Design a catch for the hopper lid of a farm drone. It must shut by pressing the lid down and open with one gloved thumb, hundreds of times a season.

The lid's rear edge is square over the middle 44 mm, and its top stands 44 mm above the hopper's flat deck when shut. The edge leans by 1° of draft, so its top lies 0.7 mm further forward than its foot. The lid turns on hinges 369 mm ahead of that foot and 7 mm above it. In the deck, 3.9 mm behind the edge's foot, are two M4 threads, 31 mm to each side of the centreline. A soft seal pushes the lid's edge up with 45 N. Flight shakes it. Dust and fertiliser get everywhere, so the catch should have no joint or spring that can clog or rust.

The drone is built 2,000 times a year and has one such catch.

With no joint or spring allowed, the catch itself must bend. I mould it in acetal, which springs back after many bends and does not rust.

A tongue, 48 mm wide and 2.2 mm thick, stands on a 3 mm foot and hooks over the lid's edge. The hook overlaps the lid's top by 3.0 mm. The edge's foot stands further out, but the hinges swing it 1.2 mm forward on its way up to the hook, so it passes more easily than the top. To clear the top, the tongue bends over 41 mm of free height. That strains it by 1.5 × 2.2 × 3.0 / 41² = 0.6 %, little for acetal, and takes about 16 N, easy for a thumb. The seal's 45 N pulls along the tongue, where it is strong, but 2.2 mm to the lid's side of its middle. With acetal's 2,800 MPa and the tongue's 42.6 mm⁴, that bends the hook outward by 45 × 2.2 × 41² / (2 × 2,800 × 42.6) = 0.7 mm at first. Left shut for months, acetal creeps to about twice that, and about 1.5 mm of the hook still holds the lid.

The hook's top slopes, so a lid pressed down pushes the tongue aside and snaps under it. The tongue's upper end leans outward as a thumb rest.

The foot is 74 mm wide, so both M4 screws sit beside the tongue and leave its full width free to bend.

The tongue runs into the foot with a radius of 1 mm on both sides. Sharp corners there would more than double the 0.6 %, and acetal bent often cracks from such corners. The radius, nearly half the tongue's thickness, lets the strain rise by only about a fifth, to 0.7 %. It ends 2 mm below the shut lid.

CAD program (build123d, mm):

```python
"""Lid latch."""

from collections import namedtuple
from functools import cache
from build123d import *

SIDES = (-1, 1)
HOPPER_TOP = 853
LID = (176, -71, 295)
LID_Z = (859, 897)
LATCH_SCREW = (31, 299.2)


def outline(points, r=0):
    """A closed outline. A third number in a corner is its own radius."""
    if sum(a[0] * b[1] - a[1] * b[0] for a, b in zip(points, [*points[1:], points[0]])) < 0:
        points = points[::-1]
    face = Face(Wire.make_polygon([(p[0], p[1], 0) for p in points]))
    for p in points:
        if radius := p[2] if len(p) > 2 else r:
            face = face.fillet_2d(radius, [face.vertices().sort_by_distance((p[0], p[1], 0))[0]])
    return face


def rect(u0, u1, v0, v1, r=0):
    return outline([(u0, v0), (u1, v0), (u1, v1), (u0, v1)], r)


def mirrored(half):
    """A symmetric outline from its corners on the +u side."""
    return [*half, *((-p[0], *p[1:]) for p in half[::-1] if p[0])]


def boss(axis, a, b, sketch, draft=0, at=Location(), mode=Mode.ADD):
    """Extrudes sketches from a to b along an axis, narrowing by draft. They lie in (y, z), (x, z) or (x, y)."""
    plane = {"x": Plane.YZ.offset(a), "y": Plane.XZ.offset(-a), "z": Plane.XY.offset(a)}[axis]
    faces = [at * plane.location * f for f in (sketch if isinstance(sketch, list) else [sketch])]
    return extrude(faces if (b > a) != (axis == "y") else [-f for f in faces], abs(b - a), taper=draft, mode=mode)


def turned(profile, at=Location(), mode=Mode.ADD):
    """Revolves corners (r, z) about the z axis of a place."""
    return revolve(at * Plane.XZ.location * outline(profile), Axis(at), mode=mode)


def toward(origin, direction):
    """A place whose z axis points that way."""
    return Plane(origin, z_dir=direction).location


Bore = namedtuple("Bore", "at along d depth tap tap_depth ream sink", defaults=(0, 0, 0, 0))


def drill(bores):
    """Drilled, tapped and reamed holes, each with the drill's point."""
    tools = []
    for b in bores:
        r = (b.ream or b.d) / 2
        mouth = [(b.tap / 2, -1), (b.tap / 2, b.tap_depth), (r, b.tap_depth)] if b.tap else [(b.sink / 2, -1), (b.sink / 2, 0), (r, b.sink / 2 - r)] if b.sink else [(r, -1)]
        tools.append(turned([(0, -1), *mouth, (r, b.depth), (0, b.depth + 0.6 * r)], toward(b.at, b.along), Mode.PRIVATE))
    add(tools, mode=Mode.SUBTRACT)


DOWN = (0, 0, -1)
LATCH_SCREWS = [(s * LATCH_SCREW[0], LATCH_SCREW[1]) for s in SIDES]
LATCH_HALF = 24
LATCH_EAR = LATCH_SCREW[0] + 6
LATCH_PARTING = LID[2] + 2.6
ROOT_RADIUS = 1  # on both sides of the tongue's root, where sharp corners would crack
LATCH_HOLES = [Bore((x, y, HOPPER_TOP + 3), DOWN, 4.5, 4) for x, y in LATCH_SCREWS]


@cache
def make_lid_latch(blank=False):
    """A springy tongue that hooks over the lid's rear edge.

    Drawn in the drone's axes: x = 0 is the centreline, +y points to the rear, the deck lies at z = 853 and the foot of the lid's edge at y = 295.3.
    """
    y, top, root = LID[2] + 0.8, LID_Z[1], HOPPER_TOP + 2
    foot = HOPPER_TOP + 2.95  # the radii run out just under the foot's drafted top
    with BuildPart() as latch:
        boss("x", -LATCH_HALF, LATCH_HALF, outline([(y - 1.3, root), (y + 3.5, root), (y + 3.5, foot), (y + 2.2, foot, ROOT_RADIUS), (y + 2.1, top), (y + 3.8, top + 6), (LATCH_PARTING, top + 7),
                                                    (y - 4.2, top + 1.2), (y - 4.2, top + 0.05), (y, top), (y, foot, ROOT_RADIUS), (y - 1.3, foot)]))
        boss("z", root, top + 7, outline(mirrored([(LATCH_HALF - 0.2, LATCH_PARTING - 8), (LATCH_HALF - 0.1, LATCH_PARTING), (LATCH_HALF - 0.2, LATCH_PARTING + 8)])), mode=Mode.INTERSECT)
        for s in SIDES:
            boss("y", LATCH_PARTING, LATCH_SCREW[1] + s * 5, rect(-LATCH_EAR, LATCH_EAR, HOPPER_TOP, HOPPER_TOP + 3), 0.6)
        if not blank:
            drill(LATCH_HOLES)
    return latch.part


result = make_lid_latch()
```
